A robot's upper arm needs a hollow link between its shoulder and elbow housings.

- The two housings' socket faces are 453.1 mm apart, on one axis.
- Shoulder socket: 119 mm bore, 16.5 mm deep, 130 mm outside.
- Elbow socket: 99 mm bore, 16.5 mm deep, 110 mm outside.
- Twelve M5 × 12 countersunk screws enter each socket radially, 7 mm from its face, the first at 15°. They pass 4.3 mm of socket wall. Retaining compound fills the fit.
- A rubber band closes each seam. It reaches 2 mm onto the link, on seats of 127.6 and 107.6 mm diameter.
- A 5.4 mm wire bundle runs inside, with a bonded tie mount 8 mm wide and 14 mm long at each end.
- Bending moment: 276 N m lasting, 850 N m when a brake slips.
- Its weight loads the shoulder motor. 1,000 a year.

Weight on this link costs shoulder torque, so the metal goes where the joints need it. I cast it in A356 round a sand core. The bore widens behind both spigots, so a solid core could not be drawn out.

The outside starts flush with the sockets at 130 and 110 mm and narrows to 102 mm between them, with a 4 mm wall. Compared with a straight cone this saves about 0.2 kg. At the waist the section modulus is 29,000 mm³, so 850 N m gives 29 MPa, low for this alloy.

The spigots are 16 mm long and 8 mm thick. The M5 screws' heads are sunk 0.3 mm into the 4.3 mm socket wall, so they still find 8 mm of thread. Both spigots are turned, 0.025 mm under the sockets on the radius, which leaves a line for the retaining compound. Short steps beside them seat the rubber bands.

The model, in CadQuery:

```python
"""Upper arm tube."""

import cadquery as cq

UPPER_ARM = 636.1
BOND = 0.025  # line of retaining compound
SUNK = 0.3  # a head lies this far below its face
BAND_T = 1.2
BAND_LAP = 2
PORT_J2 = dict(r=65, reach=102, socket=16, bore_r=59.5, m=5, screws=12, band=14)
PORT_J3 = dict(r=55, reach=81, socket=16, bore_r=49.5, m=5, screws=12, band=14)
UPPER_TUBE = dict(start=PORT_J2, end=PORT_J3, length=UPPER_ARM - PORT_J2["reach"] - PORT_J3["reach"],
                  wall=4, spigot_wall=8, waist=((70, 57), (160, 52.5), (270, 51), (370, 52.5)))


def evenly(count, start=0):
    return [start + 360 * k / count for k in range(count)]


def tube_line(t):
    return [(t["start"]["r"], 0), *[(r, z) for z, r in t["waist"]], (t["end"]["r"], t["length"])]


def tube_skin(t):
    return (
        cq.Workplane("XZ")
        .spline(tube_line(t))
        .lineTo(0, t["length"])
        .lineTo(0, 0)
        .close()
        .revolve(360, (0, 0), (0, 1))
    )


def spigot_bore_r(t, port):
    return port["bore_r"] - t["spigot_wall"]


def tube_room(t, past=1):
    a, b = spigot_bore_r(t, t["start"]), spigot_bore_r(t, t["end"])
    z0, z1 = -t["start"]["socket"] - past, t["length"] + t["end"]["socket"] + past
    side = cq.Edge.makeSpline([cq.Vector(r - t["wall"], z, 0) for r, z in tube_line(t)])
    wall = [side.positionAt(k / 14) for k in range(1, 14)]
    return (
        cq.Workplane("XZ")
        .spline([(p.x, p.y) for p in wall])
        .lineTo(b, t["length"] - 5)
        .lineTo(b, z1)
        .lineTo(0, z1)
        .lineTo(0, z0)
        .lineTo(a, z0)
        .lineTo(a, 5)
        .close()
        .revolve(360, (0, 0), (0, 1))
    )


def tube_ends(t):
    """Each end's socket, and its frame on the tube."""
    return (
        (t["start"], cq.Plane((0, 0, 0), (1, 0, 0), (0, 0, 1))),
        (t["end"], cq.Plane((0, 0, t["length"]), (1, 0, 0), (0, 0, -1))),
    )


t = UPPER_TUBE

tube = tube_skin(t)
for port, frame in tube_ends(t):
    spigot = cq.Workplane(frame).circle(port["bore_r"] - BOND).extrude(-port["socket"])
    lap = cq.Workplane(frame).circle(port["r"] + 1).circle(port["r"] - BAND_T).extrude(BAND_LAP)
    tube = tube.union(spigot).cut(lap)
tube = tube.faces("<Z or >Z").edges().chamfer(1)
tube = tube.cut(tube_room(t))

for port, frame in tube_ends(t):
    screw = (
        cq.Workplane("YZ", origin=frame.toWorldCoords((0, 0, -port["band"] / 2)).toTuple())
        .workplane(offset=port["r"] - BAND_T - SUNK)
        .circle(port["m"] / 2)
        .extrude(-14)  # tapped through
    )
    for angle in evenly(port["screws"], 180 / port["screws"]):
        tube = tube.cut(screw.rotate((0, 0, 0), (0, 0, 1), angle))

result = tube
```
